Inside each tail boom of a UAV, the lower end of the fin's spar needs a seat that keeps it from swinging. The boom is a tube with a 92 mm bore. The spar is a 38.1 mm tube that enters through the boom's top, leans 9° aft as it rises, crosses the boom's axis and ends just above the floor.

Side gusts on the fin press the spar's end sideways with up to 2.3 kN. A cable bundle 10 mm thick runs along the boom at axis height, 27 mm to one side, and has to get past. The seat goes in from the boom's open rear end before the spar comes down into it. We build 48 a year.

A round underside, a flat top and a slanted bore would take three set-ups to machine, and 48 a year don't pay for a mould. Printed in nylon powder, the piece comes out complete and light.

Its underside follows the boom with 0.1 mm of room for glue. The top is cut flat 14 mm below the axis, so the cables pass over it. The bore is 38.3 mm, tilted by 9°, and grips the spar over its last 27 mm or so. The side load of 2.3 kN on 38 x 27 mm is only 2.2 MPa, which nylon bears easily.

The foot is 56 mm long, 32 ahead of the point where spar and axis cross and 24 behind. It is longer in front because the leaning spar moves forward as it goes down; that keeps at least 5 mm of nylon ahead of the bore and behind it. The bore runs through, so the spar can stand on the boom itself.

The model, in CadQuery:

```python
"""Spar foot. It lies in the boom and holds the foot of the fin's spar, which crosses the boom's axis at the origin."""

import math
import cadquery as cq

FIT = 0.1
BOOM_D = 95.25
BOOM_WALL = 1.6
FIN_SWEEP = 9
TAIL_SPAR_D = 38.1

radius = BOOM_D / 2 - BOOM_WALL - FIT
half_width = math.sqrt(radius**2 - 14**2)

spar = (
    cq.Workplane("XY")
    .circle(TAIL_SPAR_D / 2 + FIT)
    .extrude(-60)
    .rotate((0, 0, 0), (0, 1, 0), FIN_SWEEP)
)

foot = (
    cq.Workplane("YZ")
    .workplane(offset=-32)
    .moveTo(-half_width, -14)
    .threePointArc((0, -radius), (half_width, -14))
    .close()
    .extrude(56)
    .cut(spar)
)

result = foot
```
